We need the outlet connection for a brazed aluminium condenser, 400 a year. It joins a vertical round header, 32 mm outside with a 2.5 mm wall, at a 9 mm hole, and must strengthen the wall round that hole. It goes through the brazing furnace with the core; the header's cladding supplies the filler.

Measure from the header's axis, along the hole. A copper pipe of 16 mm arrives on that line. Its flange, 45 mm across and 6 mm thick, seats at 25 mm, and the pipe's end runs on 7 mm past that face. Two M5 x 16 screws hold the flange, 16.5 mm either side of the hole, level with it. A 16 x 2 O-ring seals round the pipe. The core's tubes and fins run off to one side of the header; they are 22 mm deep and centred on it, so their face stands 11 mm from its axis, and the connection must clear them.

The refrigerant is at up to 28 bar, 46 bar in the test.

The screws need a thread that survives the furnace. I take 6061, which brazes and can be aged hard again, and turn the stub from 45 mm bar.

A cross bore of 32.1 mm makes the back a saddle. The back is cut off 11.5 mm from the header's axis, 0.5 mm clear of the core, so the saddle reaches 11 mm to each side of the hole's axis and 22.5 mm from it along the header: about three wall thicknesses of lap at the narrowest.

The screw holes lie beside the header, where the metal is 13.5 mm deep; in line with it there would be only 9 mm. The screws use 10 mm. At 46 bar the O-ring's 19.2 mm circle pushes with 290 mm² × 4.6 MPa = 1,330 N, or 670 N a screw.

A 16.1 mm pilot reaches 7.5 mm in, and holds the pipe straight over its last 4 mm. At 7 mm it would leave the pipe's end no room, and a pipe 0.2 mm too long would hold the flange off its seat; 7.5 mm gives the end 0.5 mm, and still leaves 1.4 mm of floor over the header. The seal's room is 1.6 mm across, which squeezes the 2 mm ring by a fifth, and its mouth is chamfered 0.6 mm x 45° to lead the ring in. The ring is 20 mm outside and the mouth 20.4 mm; a chamfer only 0.25 mm wide would open to 19.7 mm, and its edge could cut the ring.

The part in CadQuery (millimetres):

```python
"""Liquid stub; z runs out along the hole from the header's axis, and x up along the header."""

import cadquery as cq

MOUTH_CHAMFER = 0.6  # at 45 degrees: the mouth is wider than the O-ring
BRAZE_GAP = 0.1
HEADER_D = 32
STUB_D = 45
STUB_FACE = 25
LIQUID_STUB = (9, 11.5)
STUB_PILOT = 7.5  # the pipe's end takes 7
STUB_SEAL = (1.6, 2.8)
STUB_SCREWS = [(0, -16.5), (0, 16.5)]
CONDENSATE_D = 16


def header_stub(d, bore, back):
    """Its saddle is tacked to the header over a pin through both bores, and brazed with the core by the header's cladding.

    The copper pipe's end is piloted in it and sealed by an O-ring; a flange on the pipe is screwed to its face.
    """
    end, (across, deep) = STUB_FACE, STUB_SEAL
    seal = d / 2 + across
    body = cq.Workplane("XY").workplane(offset=back).circle(STUB_D / 2).circle(bore / 2).extrude(end - back)
    pilot = cq.Workplane("XY").workplane(offset=end - STUB_PILOT).circle((d + BRAZE_GAP) / 2).extrude(STUB_PILOT)
    mouth = (
        cq.Workplane("XZ")
        .polyline([
            (0, end - deep),
            (seal, end - deep),
            (seal, end - MOUTH_CHAMFER),
            (seal + MOUTH_CHAMFER, end),
            (0, end),
        ])
        .close()
        .revolve(360, (0, 0), (0, 1))
    )
    header = cq.Workplane("YZ").circle((HEADER_D + BRAZE_GAP) / 2).extrude(STUB_D, both=True)
    screws = cq.Workplane("XY").workplane(offset=back).pushPoints(STUB_SCREWS).circle(5 / 2).extrude(end - back)
    return body.cut(pilot).cut(mouth).cut(header).cut(screws)


result = header_stub(CONDENSATE_D, *LIQUID_STUB)
```
